A foot-moving drive stands above a square steel sleeve, and this piece joins the two. Datum: the sleeve's axis; a runs along it from its outer end inward, h upward, in mm.
- Sleeve: 25 square, a 0 to 86. The joint is on one side face. That face is cut across at a 52 to 54, with clamp ears beyond, and must stay free there.
- Drive: an upright steel lug, its face at a -14.5. The strip to be joined lies 11.5 to 21.5 beside the sleeve's axis, from h 61 up.
- The drive's housing begins at h 91.
- Worst load: the foot pushes with 176 N square to the side face, at a 161 and h 317.
- Visible and wiped with disinfectant. 400 a year.

The push arrives well above and beside the sleeve, so the piece is bent and twisted at once. One flat plate of 8 mm S355, laser cut, links side face and lug without a fold, and is welded at both.

It leans outward from the sleeve to the lug and is about 36 mm wide across the lean. Just above the sleeve the push makes roughly 34 N m of bending and 47 N m of twist. On 36 x 8 mm that is 88 MPa and 71 MPa of shear, together about 150 MPa, under half the yield.

The foot covers a 12 to 49 and nearly the whole height of the side face, so its welds lie along the sleeve's two stiff corners and stop 3 mm short of the cut. A thin 2 mm run closes each end of the lap, the inner one still 1 mm short of the cut, so that neither plating bath nor disinfectant stays between the faces. Sleeve, plate and lug are chrome plated after welding, as bare S355 would rust. The upper end meets the lug over 27 mm and stops 2 mm under the housing. This is the weakest section: 31 N m of bending and 42.5 N m of twist on 27 x 8 mm make 107 MPa and 90 MPa of shear, together about 190 MPa, or 53% of the yield. That holds only with a weld as thick as the plate.

A square end couldn't have that weld: the lug stands out only 1 mm past the plate's outer side, too little for a sound fillet. So both 27 mm edges of this end are bevelled 3.5 mm at 45 degrees, milled after the laser cutting, which leaves a land of 1 mm between them. The joint is welded through from both sides and ground flush on top, clear of the housing.

The model, in CadQuery:

```python
"""Motor bracket. Here x = a - 111 and y = h + 151; the face at z = 8 lies on the sleeve."""

import cadquery as cq

ARM_Z = 151
SLEEVE = 25
BRACKET_T = 8
UNIT_Y = -135
PLATE_B = (-1.5, 3.5)
LUG_T = 8
BEVEL = 3.5  # at 45 degrees, on both sides of the upper end: the weld to the lug goes through the whole plate


def outline(points, thickness):
    """A closed outline; a third number at a point rounds that corner."""
    body = cq.Workplane("XY").polyline([p[:2] for p in points]).close().extrude(thickness)
    for x, y, radius in (p for p in points if len(p) > 2):
        body = body.edges(cq.selectors.NearestToPointSelector((x, y, thickness / 2))).fillet(radius)
    return body


LUG_FACE = UNIT_Y - PLATE_B[0] + LUG_T


def bracket_outline():
    """It laps the sleeve's whole side, so that its welds lie on the two corners."""
    foot = ARM_Z - SLEEVE / 2 + 1
    return [(-99, foot, 2), (-62, foot, 2), (-62, 163, 4), (-58, 169, 4), (-100, 240, 2), (LUG_FACE, 240), (LUG_FACE, 213, 2), (-99, 166, 6)]


bracket = outline(bracket_outline(), BRACKET_T)
for side, inward in ((0, 1), (BRACKET_T, -1)):  # the bevels; each cutter stands 1 mm out of the plate
    bevel = [(LUG_FACE - 1, side - inward), (LUG_FACE + BEVEL + 1, side - inward), (LUG_FACE - 1, side + inward * (BEVEL + 1))]
    bracket = bracket.cut(cq.Workplane("XZ").polyline(bevel).close().extrude(250, both=True))

result = bracket
```
